Design the cradle that holds an action camera on a gimbal's pitch axis. Datum: x along that axis from the roll axis, z backward from the lens, y across.

- Camera: x −51.5 to 7.5, y ±20.5, z −15 to 12. It must slide 1.2 either way along x for balance.
- Foam pad behind it: 20 x 26, centred at x −15.5, squeezed to 2.
- A strap 6.5 wide over the camera at x −15.5. Its feet lie at z 6, out to y ±30, with M2 screws at ±26.5.
- Pitch shaft: 3.175 with a flat, from the plus side, ending at x 9.9. A spacer on it ends at x 15.5.
- Sensor board behind: M2 screws at x −9.5 and 6.5, y 7.

Stay within 35 of the axis. The camera's 60 g count ninefold in a landing. 10,000 a year.

The sensor on this part must feel exactly what the camera does, so the cradle is stiff metal: A380, die-cast, with walls of about 2.

It is a shallow tray. Its floor lies at z 14, which leaves 2 for the squeezed pad. Low lips reach forward to z 9, so they overlap the camera's back by 3 and guide it with 0.3 to 0.5 a side. The tray is open at the far end, and its side wall stands at x 8.7, so the camera can slide its 1.2 both ways.

A hub 10.5 across joins that wall to the shaft. It ends at x 15.5 against the spacer and has more than 3 mm of thread for an M3 grub screw. Lugs at z 6 take the strap's feet. Two pegs lift the sensor board 2.5 off the back, and windows in the floor save mass. Everything draws in one direction, without slides; holes are drilled, reamed and tapped afterwards.

The part in FreeCAD (millimetres):

```python
"""Cradle."""

import math

import FreeCAD as App
import Part
from FreeCAD import Vector

DRAFT = 1
END_CAP_TOP = 22
SHAFT_D = 3.175
HUB_GAP = 3
GIMBAL_SHAFT_Z = (-13.6, END_CAP_TOP)
FLAT_L = 5.2
PITCH_FACE_X = 23.5
DISC_T = 5
CAMERA_X, CAMERA_Y, CAMERA_H = (-51.5, 7.5), (-15, 12), 41  # action camera, 59 x 41 x 27
CRADLE_T, CRADLE_HUB_D, CRADLE_LIP_Y, CAMERA_TRIM = 2, 10.5, 9, 1.2  # the camera slides this far either way under its band, to trim the balance
CAMERA_PAD_T, CAMERA_PAD_FREE = 2, 3  # the band squeezes the foam pad by a third
BAND_X = -15.5
BAND_W = 6.5
BAND_FOOT_Y = 6
BAND_END = 30
BAND_SCREW_Z = 26.5
BOARDS = {
    "sensor": (22, 20, 1.0, ((-8, 7), (8, 7))),
}
SENSOR_X = -1.5
PADS = {"camera": (20, 26, CAMERA_PAD_FREE)}


def tan(degrees):
    return math.tan(math.radians(degrees))


def peg(x, y, tip, root, d, draft=DRAFT):
    """An upright pin, d across at the height of its tip, that widens toward its root."""
    h, start, way = abs(root - tip), Vector(x, y, tip), Vector(0, 0, root - tip)
    if draft:
        return Part.makeCone(d / 2, d / 2 + h * tan(draft), h, start, way)
    return Part.makeCylinder(d / 2, h, start, way)


def slab(xs, ys, tip, root, r=0, draft=DRAFT):
    """An upright block that spans xs and ys at the height of its tip, and widens toward its root."""
    grow = (tip - root) * tan(draft)
    (x0, x1), (y0, y1) = xs, ys
    # a wedge tapers along its y axis, so it is drawn lying down and then stood up
    block = Part.makeWedge(x0 - grow, root, -y1 - grow, -y1, x0,
                           x1 + grow, tip, -y0 + grow, -y0, x1)
    block.rotate(Vector(0, 0, 0), Vector(1, 0, 0), 90)
    if r:
        block = block.makeFillet(r, [e for e in block.Edges if e.BoundBox.ZLength > 1])
    return block


def rod(start, end, d):
    way = Vector(*end) - Vector(*start)
    return Part.makeCylinder(d / 2, way.Length, Vector(*start), way)


def about(middle, size):
    return middle - size / 2, middle + size / 2


def pitch_grub_x():
    return PITCH_FACE_X + GIMBAL_SHAFT_Z[0] + FLAT_L / 2


def sensor_screws():
    return [(SENSOR_X + x, y) for x, y in BOARDS["sensor"][3]]


def cradle_forms():
    """The cradle's outer body and what the die's core takes from it. x is the pitch axis, z points away from the lens."""
    floor, side, half = CAMERA_Y[1] + CAMERA_PAD_T, CAMERA_X[1] + CAMERA_TRIM, CAMERA_H / 2 + 0.2
    back, hub_end, left, band = floor + CRADLE_T, PITCH_FACE_X - DISC_T - HUB_GAP, CAMERA_X[0] + 1, BAND_X - BAND_W / 2

    outer = slab((left, side + CRADLE_T + 0.3), about(0, 2 * (half + CRADLE_T)), back, 0, 1.5, 1.5)
    outer = outer.multiFuse([
        slab((band + 0.1, band + BAND_W), about(0, 2 * BAND_END - 1), back - 0.3, 0, 1.5, 1.5),
        rod((side, 0, 0), (hub_end, 0, 0), CRADLE_HUB_D),
    ] + [peg(x, y, back + 2.5, back - 1, 5, 3) for x, y in sensor_screws()]).removeSplitter()

    room = [slab((left - 5, side), (-half, half), floor, -CRADLE_HUB_D, draft=3.5)]
    room += [slab((left - 5, 50), sorted((hand * (CRADLE_HUB_D / 2 + 0.4), hand * 50)), BAND_FOOT_Y, -CRADLE_HUB_D, draft=2) for hand in (-1, 1)]
    room += [slab(xs, about(0, 2 * BAND_END), CRADLE_LIP_Y, -CRADLE_HUB_D, draft=2) for xs in ((left - 5, band - 0.8), (band + BAND_W + 0.8, side - 1))]
    pad = about(BAND_X, PADS["camera"][0] + 2)
    room += [slab(xs, ys, back, floor - 1, 3, 3) for xs, ys in (((left + 3, pad[0]), about(0, CAMERA_H - 6)), ((pad[1], side - 2), (3 - CAMERA_H / 2, 3)))]  # windows
    return outer, room


drilled = True

outer, room = cradle_forms()
back = CAMERA_Y[1] + CAMERA_PAD_T + CRADLE_T
cradle = outer.cut(room).removeSplitter()
if drilled:
    holes = [rod((CAMERA_X[1], 0, 0), (PITCH_FACE_X, 0, 0), SHAFT_D + 0.025), rod((pitch_grub_x(), 0, 0), (pitch_grub_x(), 0, -CRADLE_HUB_D), 3)]
    holes += [peg(x, y, 0, back + 3, 2, 0) for x, y in sensor_screws() + [(BAND_X, hand * BAND_SCREW_Z) for hand in (-1, 1)]]
    cradle = cradle.cut(holes).removeSplitter()

result = cradle
Part.show(result)
```
